A mobile fume extractor has a spare 200 × 590 mm opening between its suction chamber and the exhaust chamber below, kept for three more blowers, and this cover closes it until they are wanted. Twelve M5 threads surround the opening on a 218 × 608 mm rectangle centred on it, at pitches of 109 and 152 mm, each under a steel ring that holds the cover 2 mm up on a foam gasket; a 190 × 570 mm sound-absorbing pad hangs below, and the cover goes in and out through a 244 × 640 mm window above. When someone blocks the inlet hose, 12 kPa pushes it upward, off its gasket. We build 300 machines a year with one cover each, for dry indoor air.

A flat plate is enough here if it can take the full vacuum. I chose 2.66 mm 5052-H32 aluminium, laser cut and left bare, since it sits in dry air.

Taken as a strip spanning the 218 mm between the screw rows, it sees 0.012 × 218² / 8 = 71 N·mm per mm of length. Its section modulus is 2.66² / 6 = 1.18 mm³ per mm, which gives 60 MPa, well below the alloy's yield of about 160 MPa. A 1.9 mm steel plate would reach 118 MPa and weigh 2.2 kg, against 1.05 kg.

The outline is 236 × 626 mm with 8 mm corners. It overlaps the opening by 18 mm all round, enough for the gasket and the screws, and passes the window with 4 mm to spare at each side and 7 mm at each end. The twelve 5.5 mm holes share the 1.4 kN lift at 118 N a screw. The middle stays unpierced, so the pad has a plain face to stick to.

The part in CadQuery (millimetres):

```python
"""Blanking plate."""

import cadquery as cq

CUT_R = 8  # the corners of windows and cover plates
CLEAR = {3: 3.4, 4: 4.5, 5: 5.5, 6: 6.6, 8: 9}
MODULE = (236, 626)
MODULE_SCREW_GRID = (109, 152, 3, 5)
BLANK_T = 2.66


def grid(pitch_x, pitch_y, columns, rows):
    return [((i - (columns - 1) / 2) * pitch_x, (k - (rows - 1) / 2) * pitch_y) for i in range(columns) for k in range(rows)]


def border(pitch_x, pitch_y, columns, rows):
    """The outer places of a grid."""
    return [p for n, p in enumerate(grid(pitch_x, pitch_y, columns, rows)) if n // rows in (0, columns - 1) or n % rows in (0, rows - 1)]


MODULE_HOLES = border(*MODULE_SCREW_GRID)


def module_sheet(t, hole=CLEAR[5]):
    return (
        cq.Workplane("XY")
        .box(*MODULE, t, centered=(True, True, False))
        .edges("|Z")
        .fillet(CUT_R)
        .faces(">Z")
        .workplane(origin=(0, 0, t))
        .pushPoints(MODULE_HOLES)
        .hole(hole)
    )


result = module_sheet(BLANK_T)
```
